Each break of a 660 V switch draws an arc that must be pulled aside, split and cooled. Three of these stand in a row beside each break.

- Moving blades pass through the row, square to the plates. Datum: contact plane, and distance from the switch's middle.
- The blades reach out to 26 mm and take up 5.8 mm above and below the contact plane. They must never touch.
- Available room: 15 to 37 mm from the middle, 13 mm below to 16 mm above the contact plane.
- Plate spacing is 3.5 mm.
- The moulded base holds each plate at its foot and outer edge; the cover keeps it down.
- Short bursts of arc heat, otherwise dry air.
- 540,000 a year, so cents count.

Steel is needed because it draws the arc's magnetic field, and so the arc, into the plate. Plain DC01 does that at the lowest price. The plates are blanked, tumbled and zinc plated.

Each is 24 mm high, 16 mm deep and 1 mm thick. At 3.5 mm spacing this leaves 2.5 mm of air between plates for gas to pass.

A notch 15.5 mm high and 9 mm deep lets the blades through. It clears them by about 2 mm above and below and by 2.5 mm at their ends, with the plate standing from 19.5 to 35.5 mm. The 7 mm of steel behind the notch is where the arc is drawn to, and the base can grip there without reaching into the blades' path.

The notch's inner corners have a 2.5 mm radius. The shape is symmetrical top to bottom, so it can't be fitted upside down.

CAD program (CadQuery, mm):

```python
"""Arc plate, drawn lying flat.

The origin is the plate's centre: in the contact plane, 27.5 mm from the switch's middle.
X runs along the plate's height, Y outward from the middle.
"""

import cadquery as cq

ARC_T = 1
ARC_W = 16
ARC_H = 24
ARC_NOTCH = (9, 15.5)

deep, high = ARC_NOTCH
plate = (
    cq.Workplane("XY")
    .box(ARC_H, ARC_W, ARC_T)
    .cut(cq.Workplane("XY").box(high, deep, ARC_T).translate((0, (deep - ARC_W) / 2, 0)))
)
plate = plate.edges("|Z").edges(">>Y[1]").fillet(2.5)
plate = plate.edges("|Z and (>Y or <Y)").fillet(1)

result = plate
```
